Two cross-members hold the side frames of a welding positioner apart and parallel. The frames' inner faces are 472 mm apart. At each end an M16 x 35 screw comes through a 17.5 mm hole in the 6 mm frame plate, with 6.5 mm of washers under its head.

Take 1 kN of push or pull along each member from sideways knocks on the work. An 80 mm pipe may hang down past the front one, its centre 57 mm from the member's centre line, so stay within 17 mm of that line. The place is dusty and gets weld spatter. Two per machine, 600 a year.

A round bar does all of this. I take 25 mm bright S235 bar, faced to 472 mm on the lathe, so that its ends set the frames' distance and squareness, and tapped M16 at both ends.

The screw reaches 35 - 12.5 = 22.5 mm into the bar; the thread is 32 mm deep, so it can't bottom. The tapping decides the diameter: 25 mm leaves 4.5 mm of wall round an M16 thread and a ring of face outside the 17.5 mm hole. That ring is only about 210 mm², so the screws should be held to about 40 kN of preload, or 190 MPa on the face.

The knocks hardly matter: 1 kN on the 290 mm² beside the thread is 3.5 MPa. At 12.5 mm radius the bar clears the pipe by 4.5 mm. The edges are chamfered 0.5 mm and the bar is blackened.

The part in CadQuery (millimetres):

```python
"""Tie rod."""

import cadquery as cq

PITCH = {4: 0.7, 5: 0.8, 6: 1, 8: 1.25, 10: 1.5, 16: 2}
CORE = {4: 3.3, 5: 4.2, 6: 5, 8: 6.8, 10: 8.5, 16: 14}
UPRIGHT_X = 236
ROD_D = 25
ROD_TAP = 32


def tapped(body, face, d, depth):
    """A blind tapped hole into the middle of a face, drilled three pitches deeper."""
    return (
        body.faces(face)
        .workplane(origin=(0, 0, 0))
        .cboreHole(CORE[d], d, depth, depth + 3 * PITCH[d])
    )


rod = (
    cq.Workplane("XY")
    .cylinder(2 * UPRIGHT_X, ROD_D / 2)
    .edges("%CIRCLE")
    .chamfer(0.5)
)
for end in (">Z", "<Z"):
    rod = tapped(rod, end, 16, ROD_TAP)

result = rod
```
